The seal between an electronics case and its lid, in a leg prosthesis that must survive IP67 immersion. 250 a year.

Datum: the middle of the case's top rim. The rim is 40 × 123 mm outside with 3 mm corners. It surrounds two bays, each 35 × 53, centred 29 mm to either side along the length. The 5 mm web between them is open over its middle 24 mm. The side walls are thus only 2.5 mm wide.

Six stops, 1.1 wide, 3 long and 1.3 high, stand on the outer edge of the long sides, at the middle and 57 mm either way; the lid comes down on them. Six 2.2 mm screws pass through at 15 mm to each side, at the middle and 58.5 mm either way.

Both faces are printed nylon and slightly rough. The lid is thin, so the seal must not push hard. It may be opened for repair.

A thin lid on rough nylon calls for something soft, so the gasket is closed-cell EPDM sponge. Solid rubber would bow the lid between its screws, and open-cell foam would let water through.

It is 2 mm thick. The stops hold the lid 1.3 mm above the rim, so the sponge is squeezed by 35%. They stand some 4.5 mm outside the screws, so a screw turned on hard still bends the thin lid down beside its stop and squeezes the sponge further there. Each screw is turned only until the lid meets the stop.

The outline follows the rim exactly, including the two stubs of the web, to use all of the 2.5 mm side walls. Notches of 1.25 × 3.6 mm clear the stops from the outer edge and leave an unbroken band inside them. The screw holes are 2.4 mm, close round the screws.

Laser cutting from sheet needs no tool at 250 a year, and cuts such narrow bands without dragging them.

CAD program (CadQuery, mm):

```python
"""Case gasket."""

import cadquery as cq

SIDES = (1, -1)
BASE = (True, True, False)
CASE_W = 40
CASE_L = 123
CASE_R = 3
BAY_W = 35
BAY_L = 53
BAY_GAP = 5
GASKET_T = 2
LID_STOP_W = 1.1
LID_STOP_L = 3
LID_STOPS = [(s * (CASE_W - LID_STOP_W) / 2, k * (CASE_L - 2 * CASE_R - LID_STOP_L) / 2) for s in SIDES for k in (-1, 0, 1)]
LID_SCREWS = [(s * 15, k * (CASE_L / 2 - 3)) for s in SIDES for k in (-1, 0, 1)]
CLEAR_22 = 2.4


def case_wall():
    """The wall's top face, which the gasket covers."""
    bays = (
        cq.Workplane("XY")
        .rarray(1, BAY_L + BAY_GAP, 1, 2)
        .box(BAY_W, BAY_L, GASKET_T, centered=BASE)
        .edges("|Z")
        .fillet(0.5)
    )
    return (
        cq.Workplane("XY")
        .box(CASE_W, CASE_L, GASKET_T, centered=BASE)
        .edges("|Z")
        .fillet(CASE_R)
        .cut(bays)
        .cut(cq.Workplane("XY").box(BAY_W - 11, 2 * BAY_GAP, GASKET_T, centered=BASE))
    )


lid_stops = (
    cq.Workplane("XY")
    .pushPoints(LID_STOPS)
    .box(LID_STOP_W + 0.3, LID_STOP_L + 0.6, GASKET_T, centered=BASE)
)
lid_screws = cq.Workplane("XY").pushPoints(LID_SCREWS).circle(CLEAR_22 / 2).extrude(GASKET_T)

result = case_wall().cut(lid_screws).cut(lid_stops)
```
